Each thruster of our underwater vehicle needs a ring round its propeller, to guide the flow and to keep fingers and ropes away. With six to a vehicle that makes 360 a year, all alike.

Measure z along the shaft, towards the propeller. The motor housing is 52 mm across up to z 90, then has a nose of 44 mm that ends in a flat face at z 103. In that face are three M3 threads at radius 16.5, at 60°, 180° and 300°. An 8 mm shaft turns in the middle. The propeller is 112 mm across, with its blades centred on z 120 and its hub from z 109 to 135. It pushes both ways.

Outside, the neighbours leave 127 mm of diameter. Reckon with the full thrust of 53 N on the ring. It must bear sun, salt water and knocks. Tooling may cost €10,000 at most.

The tooling money and 360 alike pieces a year point to moulding, if the shape comes straight out of two halves. ASA stands sun and salt water without paint.

The mould parts at z 99. From there the ring's walls lean away by 0.6°. The ring is 124 mm outside and 115.6 inside at the parting, and runs from z 92 to 147. Its wall thins from 4.2 to about 3.2 mm at the far end. At the blades the bore has grown to 116 mm, which leaves 2 mm round the propeller.

Twelve spokes join ring and hub. They are ellipses, 2.4 mm across the flow and 12 along it, and are widest just at the parting, so they need no slides. With 53 N on the ring each carries 4.4 N over 32 mm: 141 N mm on 34 mm³, or about 4 MPa.

The hub is a cup over the housing's nose, which centres it. Its 4 mm floor takes three countersunk M3 screws and has a 14 mm hole for the shaft. Both lips are rounded to 1.2 mm.

A bare ring would keep fingers and ropes away from the side only. Both its ends would be open, with the blades about 22 mm inside the far one, within a finger's reach. So each end needs a grille with slots of at most 6 mm, at least 10 mm from the blades.

At the near end four thin rings are moulded in between the spokes, 2 mm wide and from z 96 to 102, which is 13 mm short of the blades. Between hub and ring lie 31.8 mm, so the five slots are (31.8 − 4 × 2) / 5 = 4.8 mm wide. Three such rings would leave 6.5 mm. The twelve spokes keep them from being pushed apart.

The propeller goes in at the far end, so the grille there is a removable piece of its own. This is asked of its designer: 116 mm across, bars between z 141 and 147 with slots of at most 6 mm, and at the rim three lugs, 10 mm wide and 6 thick, that reach in to z 135. Each lug has an M3 thread from outside at z 139, at 60°, 180° and 300°. Routed from plastic plate, the grille needs no mould. Three countersunk M3 x 8 screws hold it through the ring's wall, in holes that are drilled after moulding. Their heads lie flush, within the 127 mm. Where a neighbour stands round the ring, it must come off before the grille can. The propeller must not run without this grille.

Both grilles cost some thrust: at the near end spokes and thin rings close a third of the passage. How much it costs must be measured on the first thruster. Line thinner than the slots can still get in.

The model, in build123d:

```python
"""Duct."""

import math
from collections import namedtuple
from build123d import *

CLEAR = {2: 2.4, 3: 3.4, 4: 4.5, 5: 5.5, 6: 6.6, 10: 11}  # clearance holes
SINK = {3: 6.72, 4: 8.96, 6: 13.44}  # countersinks for ISO 10642
Drill = namedtuple("Drill", "at along d depth sink", defaults=(None,))
DOWN = (0, 0, -1)


def polar(r, angle, z=0):
    return (r * math.cos(math.radians(angle)), r * math.sin(math.radians(angle)), z)


def around(count, first=0):
    return [first + 360 * k / count for k in range(count)]


BODY_D = 52
NOSE_Z, NOSE_D, NOSE_END = 90, 44, 103
DUCT_SCREW_R = 16.5
DUCT_D, DUCT_BORE, DUCT_Z, DUCT_LEN, DUCT_HUB_END = 124, 115.6, 92, 55, 107
DUCT_PARTING, DUCT_DRAFT, DUCT_LIP = 99, 0.6, 1.2
SPOKES, SPOKE = 12, (2.4, 12)
GUARD_RINGS, GUARD_RING = 4, (2, 6)  # width and depth; they keep fingers out of the near end
GRILLE_SCREW_Z = 139  # three M3 hold the removable grille in the far end


def facing(at, z_dir, x_dir=None):
    return Location(Plane(origin=at, x_dir=x_dir, z_dir=z_dir))


def profile(points):
    """(diameter, z, radius of the arc that ends here) with the chamfers worked in; the ends of a profile meet end faces."""
    out = []
    for k, (d, z, *more) in enumerate(points):
        chamfer_size, arc = (*more, 0, 0)[:2]
        if not chamfer_size:
            out.append((d, z, arc))
            continue
        for near in (points[k - 1], points[(k + 1) % len(points)]):
            way = Vector(near[0] / 2 - d / 2, near[1] - z).normalized() * chamfer_size
            out.append((d + 2 * way.X, z + way.Y, 0))
    return out


def contour(outside, bore=None):
    """The closed half section of a turned piece; both profiles run toward +z."""
    bore = list(bore or [(0, outside[0][1]), (0, outside[-1][1])])
    if bore[0][0] == 0 and bore[0][1] != outside[0][1] and outside[0][0]:
        bore = [(0, outside[0][1]), *bore]
    if bore[-1][0] == 0 and bore[-1][1] != outside[-1][1] and outside[-1][0]:
        bore.append((0, outside[-1][1]))
    arcs = [(*p, 0, 0)[3] for p in bore[1:]] + [0]
    return profile(list(outside) + [(p[0], p[1], (*p, 0)[2], -arc) for p, arc in zip(bore, arcs)][::-1])


def half_section(outside, bore=None):
    points = contour(outside, bore)
    with BuildSketch(Plane.XZ) as sketch:
        with BuildLine():
            for (d0, z0, _), (d1, z1, arc) in zip(points, points[1:] + points[:1]):
                if arc:
                    RadiusArc((d0 / 2, z0), (d1 / 2, z1), arc)
                else:
                    Line((d0 / 2, z0), (d1 / 2, z1))
        make_face()
    return sketch.sketch


def drilled(drills):
    tools = []
    for hole in drills:
        mouth = [(hole.sink, -0.3), (hole.sink, 0), (hole.d, (hole.sink - hole.d) / 2)] if hole.sink else [(hole.d, -0.3)]
        tools.append(facing(hole.at, hole.along) * bit(mouth + [(hole.d, hole.depth + 0.3), (0, hole.depth + 0.3 + 0.3 * hole.d)]))
    add(tools, mode=Mode.SUBTRACT)


def bit(points):
    """The room that a drill leaves."""
    rim = [(0, 0, points[0][1])] + [(d / 2, 0, z) for d, z in points] + ([(0, 0, points[-1][1])] if points[-1][0] else [])
    return Solid.revolve(Face(Wire.make_polygon(rim)), 360, Axis.Z)


def drafted(d, way, *levels):
    """A wall that leans away from the mould's parting."""
    return [(d + way * 2 * abs(z - DUCT_PARTING) * math.tan(math.radians(DUCT_DRAFT)), z) for z in levels]

ring, cup = (DUCT_Z, DUCT_PARTING, DUCT_Z + DUCT_LEN), NOSE_Z + 0.3
with BuildPart() as duct:
    revolve(half_section(drafted(DUCT_D, -1, *ring), drafted(DUCT_BORE, 1, *ring)), Axis.Z)
    lips = duct.edges().filter_by(GeomType.CIRCLE).group_by(Axis.Z)
    fillet(lips[0] + lips[-1], DUCT_LIP)
    revolve(half_section([*drafted(BODY_D, -1, cup, DUCT_PARTING), (NOSE_D + 2, DUCT_HUB_END)],
                         [(NOSE_D + 0.6, cup, 0.6), (NOSE_D + 0.3, NOSE_END), (14, NOSE_END), (14.4, DUCT_HUB_END)]), Axis.Z)
    for angle in around(SPOKES):
        with BuildSketch(Plane.YZ.rotated((0, 0, angle)).offset(NOSE_D / 2 + 1)):
            with Locations((0, DUCT_PARTING)):
                Ellipse(SPOKE[0] / 2, SPOKE[1] / 2)
        extrude(amount=(DUCT_BORE - NOSE_D) / 2)
    width, depth = GUARD_RING
    slot = ((DUCT_BORE - BODY_D) / 2 - GUARD_RINGS * width) / (GUARD_RINGS + 1)  # must stay under 6
    levels = (DUCT_PARTING - depth / 2, DUCT_PARTING, DUCT_PARTING + depth / 2)
    for k in range(GUARD_RINGS):
        bore = BODY_D + 2 * (slot + k * (slot + width))
        revolve(half_section(drafted(bore + 2 * width, -1, *levels), drafted(bore, 1, *levels)), Axis.Z)
    drilled([Drill(polar(DUCT_SCREW_R, a, DUCT_HUB_END), DOWN, CLEAR[3], 4, SINK[3]) for a in around(3, 60)])
    wall_r = drafted(DUCT_D, -1, GRILLE_SCREW_Z)[0][0] / 2
    drilled([Drill(polar(wall_r, a, GRILLE_SCREW_Z), polar(-1, a), CLEAR[3], 4, SINK[3]) for a in around(3, 60)])  # after moulding

result = duct.part
```
